This stem takes the push of an actuator's springs down to a valve: 4.4 kN, over a stroke of 25 mm. Zero is the underside of the lower diaphragm plate, which rests on the stem.

Above zero sit, in order, the lower plate (8 mm, bore 14.2), the diaphragm plate (4 mm, bore 14.4), a spring locator (6 mm) and an M14x1.5 nut 12.8 high. A 14x2 O-ring in the lower plate seals on the stem.

Below zero the stem slides in a bronze bush of 20 mm bore with two O-rings. The bush covers -4 to -36 with the valve shut and -29 to -61 with it open. The stem is lowered through these seals at assembly.

A split coupling with an M16x1.5 thread grips the last 14 mm, ending at -115.5; a washer and nut, 11 mm together, lock above it. Air at 4 bar, damp; outdoors. Make 2,000 a year.

Damp air and sliding seals call for stainless, so the stem is 304 bar, turned, threaded and ground.

The 19.9 mm running diameter steps down to a 14 mm tang at zero. That shoulder takes the springs: 4.4 kN on 153 mm² is 29 MPa. The tang is 34 mm long, for 30.8 mm of plates and nut. It stays plain for the first 12 mm, where the O-ring and both plates sit, and is threaded M14x1.5 above.

The lower end has an M16x1.5 thread in its last 30 mm, including a 3 mm relief. Coupling, washer and nut take 25 of that. The ground part ends at -82.5, so even at full lift the bush stays 21 mm above its end.

M16 passes clear through the seals. After it a taper, 1 mm a side over 3 mm, opens the O-rings gently as the stem goes in.

CAD program (CadQuery, mm):

```python
"""Actuator stem."""

import cadquery as cq

FLANGE_D = 165
BODY_TOP = 88
SEAT_LEVEL = 6
SEAT_H = 8
SEAT_BEVEL = 1.5
PLUG_TOP = 66
PLUG_SINK = 14
STEM_L = 169
PAD_TOP = 69
YOKE_H = 182
CASE_H = 59
RIM_GAP = 2
PLATE_DROP = 36
DISC_T = 6
ROD_D, ROD_THREAD, ROD_FOOT = 19.9, 16, 30
TANG_THREAD = 14
TANG_L = 34
ROD_TIP = 0
STEM_TIP = -6
AXIS_Z = FLANGE_D / 2
SEAT_Z = AXIS_Z + SEAT_LEVEL
PLUG_Z = SEAT_Z + SEAT_H - SEAT_BEVEL
STEM_Z = PLUG_Z + PLUG_TOP - PLUG_SINK
BONNET_Z = AXIS_Z + BODY_TOP
YOKE_Z = BONNET_Z + PAD_TOP
CASE_Z = YOKE_Z + YOKE_H
RIM_Z = CASE_Z + CASE_H + RIM_GAP / 2
PLATE_Z = RIM_Z - PLATE_DROP
SHOULDER_Z = PLATE_Z - RIM_GAP - DISC_T
COUPLING_Z = STEM_Z + STEM_L - STEM_TIP
ROD_L = SHOULDER_Z - COUPLING_Z - ROD_TIP


def threaded(d, pitch, tip, shoulder):
    """Profile of a male thread, from its chamfered tip to the relief at its shoulder."""
    way, root, relief = (1 if shoulder > tip else -1), d / 2 - 0.75 * pitch, round(2 * pitch, 1)
    return [(root, tip), (d / 2, tip + way * 0.75 * pitch), (d / 2, shoulder - way * relief), (root, shoulder - way * relief), (root, shoulder)]


ROD_LOWER = [*threaded(ROD_THREAD, 1.5, -ROD_L, ROD_FOOT - ROD_L), (ROD_D / 2 - 1, ROD_FOOT - ROD_L), (ROD_D / 2, ROD_FOOT + 3 - ROD_L)]
ROD_UPPER = [*threaded(TANG_THREAD, 1.5, TANG_L, 0)[:2], (TANG_THREAD / 2, 0), (ROD_D / 2, 0)]
profile = [(0, -ROD_L), *ROD_LOWER, *ROD_UPPER[::-1], (0, TANG_L)]

result = cq.Workplane("XZ").polyline(profile).close().revolve(360, (0, 0, 0), (0, 1, 0))
```
